- Two jobs in a nose-heavy drone: carry the tailplane between its two corner fittings, and put 1.0 kg of trim mass at the tail.
- Datum: the aircraft's centre line.
- Corner fittings begin 255 mm either side; pockets in them can reach 285 mm.
- Four plywood ribs, at 72 and 215 mm either side, are threaded on from the ends and bonded. Ribs and pockets will be cut to suit the section.
- Room inside the tailplane here: 22 mm high.
- Load: 76 N up or down, at worst all in the middle; the booms stand 676 mm apart.
- Must not rust inside a closed, damp tail.
- 300 a year.

Mass sets the size here, not strength. A bar that fills the pockets can be 568 mm long, reaching 29 mm into each corner. To weigh 1.0 kg at that length, steel needs about 223 mm², which is a 15 mm square bar: 15 × 15 × 568 mm × 7.9 g/cm³ = 1.01 kg. Solid aluminium would need three times the area, 26 mm square, and wouldn't fit in 22 mm.

Bending is then mild: 76 × 676 / 4 = 12,800 N·mm over 563 mm³ gives 23 MPa.

Stainless 304 needs no coating in a damp tail. The bar is stock size, sawn square at both ends, with no holes or steps, so the ribs slide on from either end. The square section also stops the ribs from turning while the glue sets.

CAD program (CadQuery, mm):

```python
"""Tail spar, drawn along z from one end; the aircraft's centre line crosses it halfway, at z = 284."""

import cadquery as cq

TAIL_SPAR_W = 15
TAIL_SPAR_HALF = 284

thickness = 2 * TAIL_SPAR_HALF

result = cq.Workplane("XY").rect(TAIL_SPAR_W, TAIL_SPAR_W).extrude(thickness)
```
